A push rod carries the thrust of an electric cylinder from piston to tool and covers the 16 mm ball screw. Positions are measured forward from the piston's front face.
- Piston: M22x1 thread, 12 mm deep, with the rod seated on its face.
- Guide bush and wiper for a 25 mm rod. With the piston fully back, the wiper's outer face is at 230 mm; fully forward, the bush's rear end is at 4 mm.
- Rod end: an M20x1 plug 12 mm long, whose collar seats on the rod's front. The rod must be held for tightening without harm to its running surface.
- A 17.9 mm acetal sleeve on the screw's tip slides inside. A 3 mm slit along it lets air past. Its front end is at 211.5 mm with the piston fully back.
- Air inside must escape into the barrel.
- Thrust 2,150 N, push and pull; 500 mm/s; 5,000 km; dust and light chips.
- 600 a year.

Bush and wiper need a hard, smooth surface for 5,000 km. I start from ground and chromed C45 tube, 25 mm outside, turn the ends and hone the 18 mm bore for the sleeve.

From shoulder to front the rod measures 231 mm. Fully back, it stands 1 mm out of the wiper, and its 0.8 mm chamfer just clears the lip. The rear tail adds 12 mm, for 243 mm overall.

The weakest place is the thread relief behind the shoulder, 20.6 mm outside and 18 mm inside: 79 mm², so 2,150 / 79 = 27 MPa.

At the front the bore is opened to 19 mm for 18 mm and tapped M20x1 for 14 mm. The sleeve stops about 1.5 mm short of this step, so it never leaves the honed bore.

A 3 mm cross hole lies 2.5 mm ahead of the shoulder. It vents the rod and takes a bar to hold it during tightening. The bar must not serve as the lever: to seat the plug against 2,150 N takes about 7 N m at a friction of 0.14, and 3 mm steel of 1,000 MPa bends at 2.7 N m. Pass it through a close-fitting aluminium ring around the rod and hold the ring; the bar then carries 7,000 / 25 = 280 N in shear at each side, or 40 MPa. Its front edge is 4 mm from the shoulder, so with the piston fully forward it just reaches the bush, with nothing to spare. The working stroke ends 4 mm earlier; only a hit that squeezes the front bumper carries the hole into the bush.

At the front end of each full stroke the sleeve slides over the hole's inner mouths. Sharp mouths would shave the acetal, so a 45° countersink from inside breaks them by 0.3 mm at front and rear and 0.5 mm at the sides, before the bore is honed.

The model, in build123d:

```python
"""Hollow rod. Cut from hollow piston rod, which is sold ground and chromed; the bore is honed for the tip sleeve.

z = 0 is the rod's front, and z runs back toward the piston, whose front face is at z = 231.
"""

from build123d import *

STROKE = 200
HOME = -5
OVERRUN = 4  # room to switch and brake beyond each end of the stroke
LIMITS = (HOME - OVERRUN, HOME + STROKE + OVERRUN)
EDGE = 0.5
FINE_RELIEF = 2
FLANGE_T = 18
GUIDE_EDGE = 0.8
ROD_D, ROD_OUT = 25, 8
ROD_BORE, FINE = 18, 1  # tube bore, pitch of the fine threads
PLUG_M = 20
PLUG_TAP = 14
PLUG_BORE_L = 18
TAIL_M, TAIL_L = 22, 12
VENT_D, VENT_AHEAD = 3, 2.5  # cross hole that vents the rod, and takes a tommy bar to hold it
VENT_BREAK = 0.3  # at the hole's inner mouths, cut before honing, so that they don't shave the tip sleeve
BODY = 64
COVER_L = 30
BARREL_L = 247
SPIGOT_L = 3
NUT_FLANGE_T = 10
PISTON_L = 45
REAR_BUMPER = (18, 27, 6)
BUMPER_SEAT = (27.5, 1)
X_BARREL = FLANGE_T + COVER_L
X_BLOCK = X_BARREL + BARREL_L
X_BUMPER = X_BLOCK - SPIGOT_L + BUMPER_SEAT[1] - REAR_BUMPER[2]
X_NUT = X_BUMPER + LIMITS[0] - NUT_FLANGE_T
X_PISTON = X_NUT - PISTON_L
ROD_L = ROD_OUT + X_PISTON + TAIL_L
VENT_Z = ROD_L - TAIL_L - VENT_AHEAD
UP = (Align.CENTER, Align.CENTER, Align.MIN)


def rear(z):
    return Plane.XY.offset(z)


def side(r, z, angle=90):
    """A face r from the axis that looks outward: 90 is toward +Y, 0 toward +X."""
    return Plane((r, 0, z), (0, 1, 0), (1, 0, 0)).location if angle == 0 else Rot(Z=angle) * side(r, z, 0)


def boss(d, z0, z1, mode=Mode.ADD):
    with Locations((0, 0, z0)):
        Cylinder(d / 2, z1 - z0, align=UP, mode=mode)


def bore(d, z0, z1):
    boss(d, z0, z1, Mode.SUBTRACT)


def groove(d, z0, width):
    with BuildSketch(rear(z0)) as ring:
        Circle(BODY)
        Circle(d / 2, mode=Mode.SUBTRACT)
    extrude(ring.sketch, width, mode=Mode.SUBTRACT)


def relief_d(d, pitch):
    return d - 1.4 * pitch


def rims(piece, *places):
    """The round edges about the axis at each (diameter, z)."""
    return [e for e in piece.edges().filter_by(GeomType.CIRCLE) for d, z in places
            if abs(2 * e.radius - d) < 0.005 and (e.arc_center - Vector(0, 0, z)).length < 0.005]


shoulder = ROD_L - TAIL_L
with BuildPart() as p:
    boss(ROD_D, 0, shoulder)
    boss(TAIL_M, shoulder, ROD_L)
    groove(relief_d(TAIL_M, FINE), shoulder, FINE_RELIEF)
    bore(ROD_BORE, 0, ROD_L)
    bore(PLUG_M - FINE, 0, PLUG_BORE_L)
    bore(PLUG_M, 0, PLUG_TAP)
    chamfer(rims(p, (ROD_D, 0), (TAIL_M, ROD_L)), GUIDE_EDGE)
    chamfer(rims(p, (ROD_BORE, ROD_L)), EDGE)
    with Locations(side(ROD_D / 2, VENT_Z)):
        Hole(VENT_D / 2)
    sink = ROD_BORE / 2 - VENT_D / 2 + VENT_BREAK  # where the 45 degree countersinks start, inside the bore
    with Locations(side(sink, VENT_Z), side(sink, VENT_Z, 270)):
        Cone(VENT_D, 0, VENT_D, align=UP, mode=Mode.SUBTRACT)

result = p.part
```
